This plate is the floor of a small delivery robot. Datum: its middle, between the drive wheels; x across, y rearward, in mm.

- Two upright walls, outer faces at x ±82, have M5 threads in their feet at x ±68, y −108, −30, 80 and 190.
- Battery rails: M4 at x ±42, y 15 and 175. The battery above needs cooling air.
- Battery socket: M4 at x ±20, y −68. An 8.7 mm key pin is pressed in at (26, 170).
- Computer posts: 58 × 49 pattern about (−25, −128). A camera looks down at (0, −190), on posts 28 square.
- Suspension stops: M6 at (±142.5, 48), each pressing vertically with up to 200 N.
- Castor wheels sweep radius 63 about (±142.5, −155) in front and (±150, 155) at the rear, at plate level.
- Wheel hubs begin at x ±163, tyres at x ±164; end covers at y ±222.
- Two people lift the 27.5 kg robot by its edges.
- 200 a year.

The stops decide the thickness. Each stands on a wing 74 mm long, 60 mm outside the wall. There 200 N gives 12 N m, or about 109 MPa in 3 mm steel. In 2 mm it would reach 245 MPa, above the yield of S235. Aluminium would bend three times as far.

The plate is flat, so a laser cuts outline and holes in one go, with no tool to pay for. The wings end at x ±158, 5 mm short of the wheel hubs. The front is cut back on a radius of 68 about each front castor, which leaves 5 mm round the swinging wheel. The rear castors stand further out: they clear the straight sides by 5 mm and the wings by 8 mm.

Eight slots of 90 × 6 mm let air in under the battery, and a 24 mm hole clears the camera's view. Holes for pressed nuts and standoffs are cut to their bodies; the feet and stops get clearance holes. Hands grip the edges, which would be sharp as the laser leaves them, so the outline, the slots and the camera's hole get a 0.3 mm chamfer on both faces before powder coating. The holes for pressed nuts and standoffs stay unchamfered, or these would hold less well.

The model, in build123d:

```python
"""Base plate."""

from build123d import *

SHEET = 2  # thickness and inner bend radius of bent sheet
BASE_T = 3
BASE_BREAK = 0.3  # hands lift the robot by this plate: its outline and openings are chamfered so much on both faces
BAY = 80  # from the middle to each inner wall
WALL_X = BAY + SHEET
BASE_HALF = 220
WING_X, WING_FRONT, WING_REAR = 158, 10, 84
FOOT_X = 68
FOOT_YS = (-108, -30, 80, 190)
SWIVEL_ROOM_R = 68
RAIL_Y = 95
RAIL_SCREWS = 160
RAIL_X = 42
KEY_PIN = (26, 170)
KEY_PIN_D = 8.7
SOCKET_FOOT = (20, -68)
CASTOR_Y = 155
ARM_X, ARM_T = 155, 25
ARM_MIDDLE = ARM_X - ARM_T / 2
BUFFER_Y = 48
COMPUTER_X, COMPUTER_Y, COMPUTER_HOLES = -25, -128, (58, 49)
CAMERA_Y = -190
CAMERA_HOLES = 28
CLEAR = {3: 3.4, 4: 4.5, 5: 5.5, 6: 6.6}
CLINCH = {3: 4.2, 4: 5.4, 5: 6.4, 6: 8.7}
STANDOFF_D = 4.2
SIDES = (-1, 1)  # right, left
CORNERS = [(side, end) for end in SIDES for side in SIDES]  # front right, front left, rear right, rear left


def grid(dx, dy, x=0, y=0):
    """The four corners of a rectangle about x, y."""
    return [(x + a * dx / 2, y + b * dy / 2) for a, b in CORNERS]


def circles(plane, *patterns):
    """A sketch of round holes; each pattern is a diameter and its places."""
    with BuildSketch(plane) as sketch:
        for diameter, places in patterns:
            with Locations(*places):
                Circle(diameter / 2)
    return sketch.sketch


FEET = [(side * FOOT_X, y) for side in SIDES for y in FOOT_YS]
RAIL_YS = (RAIL_Y - RAIL_SCREWS / 2, RAIL_Y + RAIL_SCREWS / 2)
BASE_NUTS = [(side * RAIL_X, y) for side in SIDES for y in RAIL_YS] + [(side * SOCKET_FOOT[0], SOCKET_FOOT[1]) for side in SIDES]
COMPUTER_POSTS = grid(*COMPUTER_HOLES, COMPUTER_X, COMPUTER_Y)
CAMERA_POSTS = grid(CAMERA_HOLES, CAMERA_HOLES, y=CAMERA_Y)
GUIDES = [(side * ARM_MIDDLE, BUFFER_Y) for side in SIDES]

with BuildPart() as plate:
    with BuildSketch():
        Rectangle(2 * WALL_X, 2 * BASE_HALF)
        with Locations((0, WING_FRONT)):
            Rectangle(2 * WING_X, WING_REAR - WING_FRONT, align=(Align.CENTER, Align.MIN))
        with Locations((0, -CASTOR_Y)), PolarLocations(ARM_MIDDLE, 2):  # room for the front castors
            Circle(SWIVEL_ROOM_R, mode=Mode.SUBTRACT)
        fillet(vertices(), 8)
        with Locations((0, CAMERA_Y)):  # the floor camera looks through here
            Circle(12, mode=Mode.SUBTRACT)
        with Locations((0, RAIL_Y)), GridLocations(10, 110, 4, 2):  # air inlets under the battery
            SlotOverall(90, 6, rotation=90, mode=Mode.SUBTRACT)
    extrude(amount=BASE_T)
    chamfer(plate.edges().group_by(Axis.Z)[0] + plate.edges().group_by(Axis.Z)[-1], BASE_BREAK)  # before the holes for nuts and screws, which stay plain
    extrude(circles(Plane.XY, (CLEAR[5], FEET), (CLINCH[4], BASE_NUTS), (STANDOFF_D, COMPUTER_POSTS + CAMERA_POSTS),
                    (CLEAR[6], GUIDES), (KEY_PIN_D, [KEY_PIN])), BASE_T, mode=Mode.SUBTRACT)

result = plate.part
```
